Cooling air for a drone's speed controllers passes through fields of hexagonal holes in its belly. Each field needs a filter element on the inside, against spray, dust and cut grass.

From the field's middle, the holes extend 38.5 mm to either side and 35 mm fore and aft. Single holes are 17 mm across, and a field's holes together leave 38 cm² open. Two screws stand 43 mm fore and aft of the middle; keep 5 mm clear of their centres. A holder will be made to suit your element and will grip its edge from above.

One 60 mm fan, rated 85 m³/h in free air, draws in through one field and out through a second, so resistance counts twice. Crews should be able to wash or replace the element. We need 400 a year.

Low resistance comes first, as the air crosses two of these. At the fan's free-air rate the speed through one would be about 0.0236 m³/s over the holes' 38 cm², or 6.2 m/s. A fine mesh or pleated paper would choke at that, and paper fails when wet. Open-cell foam with 20 pores to the inch catches grass, drops and coarse dust, and rinses clean. The finest dust will pass.

The pad is 78 x 72 mm, so it covers the field by 0.5 mm at the sides and 1 mm fore and aft, and stops 2 mm short of the screws' clear zone. It is 6 mm thick, enough to stay flat when its edge is gripped. Corners of 3 mm radius suit a simple blanking die. The outline is symmetrical, so it can go in either face up.

The part in build123d (millimetres):

```python
"""Filter. Open-cell foam that keeps spray, dust and grass out"""

from build123d import *

FILTER_SIZE = (78, 72)
FILTER_T = 6
Z = Vector(0, 0, 1)
SIDES = (-1, 1)


def anticlockwise(points):
    return list(points if sum(a[0] * b[1] - a[1] * b[0] for a, b in zip(points, [*points[1:], points[0]])) > 0 else points[::-1])


def outline(points, radii=0):
    """A face through the points, with rounded corners."""
    radii = radii if isinstance(radii, (tuple, list)) else [radii] * len(points)
    with BuildSketch() as shape:
        Polygon(*anticlockwise(points), align=None)
        for corner, r in zip(points, radii):
            if r:
                fillet(shape.vertices().sort_by_distance((*corner, 0))[0], r)
    return shape.sketch


def rounded(x, half, r):
    """A plan between two x."""
    return outline([(u, v) for v, u in both_halves([(half, x[0]), (half, x[1])])], r)


def both_halves(half):
    return [*half, *[(-y, z) for y, z in half[::-1]]]


def filter_plan(grow=0.0):
    return rounded([s * (FILTER_SIZE[0] / 2 + grow) for s in SIDES], FILTER_SIZE[1] / 2 + grow, 3 + grow)


with BuildPart() as foam:
    extrude(filter_plan(), FILTER_T, dir=Z)

result = foam.part
```
